Students unplug a boat's battery with one hand to charge it. The fixed half of the plug needs a firm stand on the electrics tray.

Datum: the plane on which the plug's flange lies is x = 0, the tray's top is z = 0, and the plug's middle is y = 0. The flange is 41 x 14 mm and 2.5 mm thick, with screw holes 32 mm apart. Behind it, toward +x, a body 21 mm wide, 10 mm high and 21 mm long carries two heavy leads. The other half is pulled off toward -x, with up to 100 N, and pushed back on after charging. Leave at least 15 mm for a finger between plug and tray.

The tray has M3 threads at x = 16, y = ±16. There is room up to x = 40 and from y = -30 to 24. Indoors, in effect: a closed hull with some damp. Five a year.

The pull is high up and away from the screws, so the piece is an angle: an 8 mm wall for the plug, and a 6 mm foot that reaches back under its body to x = 24. The plug's middle stands at z = 26, which leaves 21 mm for a finger.

A pull of 100 N tips it on its front edge. The two foot screws, 16 mm behind, take 100 x 26 / 16 = 163 N together. An equal push, as the plug goes back on, tips it on the foot's back edge, only 8 mm from the screws: 100 x 26 / 8 = 325 N together, which is still little for two M3 screws. At the wall's root the bending stress is 100 x 20 / (44 x 8² / 6) = 4 MPa, and a 3 mm fillet eases the corner. The push bends the foot harder: at the screws, where 30 mm of its width is left at full thickness, 100 x 26 / (30 x 6² / 6) = 14 MPa. PETG bears some 40 MPa along its layers, but much less across them.

So it is printed solid in PETG on its side, and the layers follow the angle from wall to foot instead of splitting across either. Fine 0.15 mm layers keep the lying holes round.

The plug's body passes through a 21.6 x 10.6 mm window, and its flange is held by tapping screws. The foot screws stand beside the body, so a driver reaches them.

The model, in build123d:

```python
"""Plug holder. Holds the fixed half of the battery's plug above the tray, with 21 mm for a finger under the other half."""

from build123d import *

M3_CLEAR = 3.4
TAPPING_PILOT = 2.3
PLUG = (21, 21, 10)
PLUG_HOLES = 32
PLUG_H = 26
HOLDER, HOLDER_T, HOLDER_FOOT, HOLDER_SCREW_X = (24, 44, 35), 8, 6, 16
EAR_T = 3

from_face = (Align.MIN, Align.CENTER, Align.MIN)
with BuildPart() as holder:
    Box(*HOLDER[:2], HOLDER_FOOT, align=from_face)
    Box(HOLDER_T, *HOLDER[1:], align=from_face)
    fillet(holder.edges().filter_by(Axis.Y).group_by(Axis.X)[1].sort_by(Axis.Z)[0], 3)
    with BuildSketch(Plane.YZ), Locations((0, PLUG_H)):
        RectangleRounded(PLUG[1] + 0.6, PLUG[2] + 0.6, 2)
        with GridLocations(PLUG_HOLES, 0, 2, 1):
            Circle(TAPPING_PILOT / 2)
    extrude(amount=HOLDER_T, mode=Mode.SUBTRACT)
    with Locations((HOLDER_SCREW_X, 0, HOLDER_FOOT)), GridLocations(0, PLUG_HOLES, 1, 2):
        CounterBoreHole(M3_CLEAR / 2, 3.5, HOLDER_FOOT - EAR_T)

result = holder.part
```
